A quadcopter's flight controller needs a cover against knocks, and its radio receiver needs a place on top. One piece does both.

- It stands on four posts with M2.5 screws at (±29, ±41.5) mm from its centre, x across, y to the tail. The screw heads are 4.7 mm across.
- The controller below is 50 x 50 mm, centred.
- The receiver weighs a few grams and is tied on with straps up to 8 mm wide.
- Propellers turn at about the same height, in circles of 101.6 mm radius round (±123.7, ±123.7). The piece must stay outside them.
- Outdoor use; 2,000 a year; low mass matters.

The deck carries almost nothing, so 1.6 mm FR4 is ample, and a board house can rout any outline without a tool.

It is 50 mm wide at the waist, just enough to cover the controller, and widens toward the ends to take in the posts. The propellers limit those ends: the nearest edge, at the nose, still lies more than 7 mm outside their circles.

The post holes are 2.7 mm. At the nose they leave 1.7 mm of board to the edge, which keeps the screw head wholly on the plate. That is the thinnest place.

Slots 9 mm long, some lengthwise and some crosswise, take 8 mm straps, so the receiver can lie either way. One crosswise slot is larger, 13 x 5 mm. Windows in a star round the centre and near the ends save weight.

CAD program (CadQuery, mm):

```python
"""Deck."""

import cadquery as cq

CORNERS = [(1, -1), (-1, -1), (1, 1), (-1, 1)]
PLATE_T = 1.6
SCREW_HOLE = 2.7
DECK_POST_AT = (29, 41.5)
WINDOW_R = 1.2
DECK_OUTLINE = [(14.5, -54.5, 6), (29.7, -67.5, 3.5), (38.5, -55, 2.5), (26, -27.5, 6), (25, 26, 4), (34, 41, 3), (19.5, 63.5, 4), (0, 51.3, 4)]
DECK_HOLES, DECK_HOLE_D = [(21.5, -56), (16.7, 56)], 2.2
DECK_SLOT_YS, DECK_SLOT = (26.7, 43.2), (9, 4)
DECK_CROSS_SLOTS = [(8.2, -35, 9, 3.2), (-8.2, -35, 9, 3.2), (8.2, 35, 9, 3.2), (-11.3, 30.3, 13, 5)]  # x, y, length, width
DECK_STAR = [(5, 11.2), (11, 11.2), (16.3, 22.2)]
DECK_WINDOWS = [[(21.7, -41.3), (28.6, -58), (31, -55.2)], [(7.3, 48.5), (11, 50.3), (12.8, 43)], [(20.3, 43), (21, 51), (23, 48.5)]]


def flipped(points, sx=1, sy=1):
    return [(sx * x, sy * y, *rest) for x, y, *rest in points]


def four(x, y):
    return [(sx * x, sy * y) for sx, sy in CORNERS]


def with_left(half):
    """A right half, closed by its mirror image."""
    return half + [p for p in flipped(half, sx=-1)[::-1] if p[0]]


def rounded(corners, thickness):
    """A polygonal plate from corners (x, y, radius)."""
    plate = cq.Workplane("XY").polyline([c[:2] for c in corners]).close().extrude(thickness)
    for x, y, radius in corners:
        if radius:
            corner = cq.selectors.NearestToPointSelector((x, y, thickness / 2))
            plate = plate.edges("|Z").edges(corner).fillet(radius)
    return plate


def window(centres, radius):
    """What a cutter of that radius leaves when it runs round the centres."""
    return cq.Workplane("XY").polyline(centres).close().offset2D(radius).extrude(PLATE_T)


deck = rounded(with_left(DECK_OUTLINE), PLATE_T)

for sx, sy in CORNERS:
    deck = deck.cut(window(flipped(DECK_STAR, sx, sy), WINDOW_R))
for side in (1, -1):
    for centres in DECK_WINDOWS:
        deck = deck.cut(window(flipped(centres, sx=side), WINDOW_R))

slots = (
    cq.Workplane("XY")
    .pushPoints([(0, side * y) for side in (1, -1) for y in DECK_SLOT_YS])
    .slot2D(*DECK_SLOT, angle=90)
    .extrude(PLATE_T)
)
deck = deck.cut(slots)
for x, y, length, width in DECK_CROSS_SLOTS:
    deck = deck.cut(cq.Workplane("XY").center(x, y).slot2D(length, width).extrude(PLATE_T))

posts = cq.Workplane("XY").pushPoints(four(*DECK_POST_AT)).circle(SCREW_HOLE / 2).extrude(PLATE_T)
holes = cq.Workplane("XY").pushPoints(with_left(DECK_HOLES)).circle(DECK_HOLE_D / 2).extrude(PLATE_T)
deck = deck.cut(posts).cut(holes)

result = deck
```
